A router's bridge stands on two welded uprights and must come off for transport and go back to the same place. Design the top of an upright. Its column is a steel tube, 150 mm across the bed by 250 mm along it, with an 8 mm wall. A 20 mm plate runs up the column's inner side and ends level with it.

The bridge's foot has M12 threads 40 mm across and 145 mm along from the column's centre, four in all, and two 10 mm dowel holes on the centreline, 145 mm along each way. The screws come from below. The joint carries about 2,500 N of weight. Peak drive forces are 1,070 N across the bed, acting 350 mm above it, and 2,130 N along it, 170 mm above. Indoors; 240 a year.

The joint must be flat and must repeat, so I weld a thick plate over column and side plate and finish its face afterwards. It is laser-cut from 20 mm S235 and ground to 19.5 once the welding has pulled what it will.

At 190 x 330 mm it stands 20 mm past the column on either side, which also covers the inner plate, and 40 mm past it front and back. The screws lie in those end strips, 20 mm outside the tube, where a key reaches them from below. Their holes are 13.5 mm, so the two reamed dowel holes alone set the position.

The force across the bed rules: 1,070 x 350 / (80 x 2) = 2,340 N a screw. On its 20 mm arm that bends half the plate's width at about 8 MPa. The thickness therefore serves flatness and dowel length more than strength.

The model, in CadQuery:

```python
"""Column cap."""

import cadquery as cq

CLEARANCE = {3: 3.2, 4: 4.5, 5: 5.5, 6: 6.6, 8: 9, 10: 11, 12: 13.5}
DOWEL_D = 10
PAD_T = 19.5
CAP, CAP_BOLTS = (190, 330), (80, 290)


def spaced(count, pitch):
    return [(k - (count - 1) / 2) * pitch for k in range(count)]


def flat(w, h, t, r=2):
    """A plate with round corners, on z = 0."""
    return cq.Workplane("XY").rect(w, h).extrude(t).edges("|Z").fillet(r)


CAP_DOWELS = [(0, y) for y in spaced(2, CAP_BOLTS[1])]

cap = (
    flat(*CAP, PAD_T, 10)
    .faces(">Z")
    .workplane(origin=(0, 0, PAD_T))
    .rarray(*CAP_BOLTS, 2, 2)
    .hole(CLEARANCE[12])
    .faces(">Z")
    .workplane(origin=(0, 0, PAD_T))
    .pushPoints(CAP_DOWELS)
    .hole(DOWEL_D)
)

result = cap
```
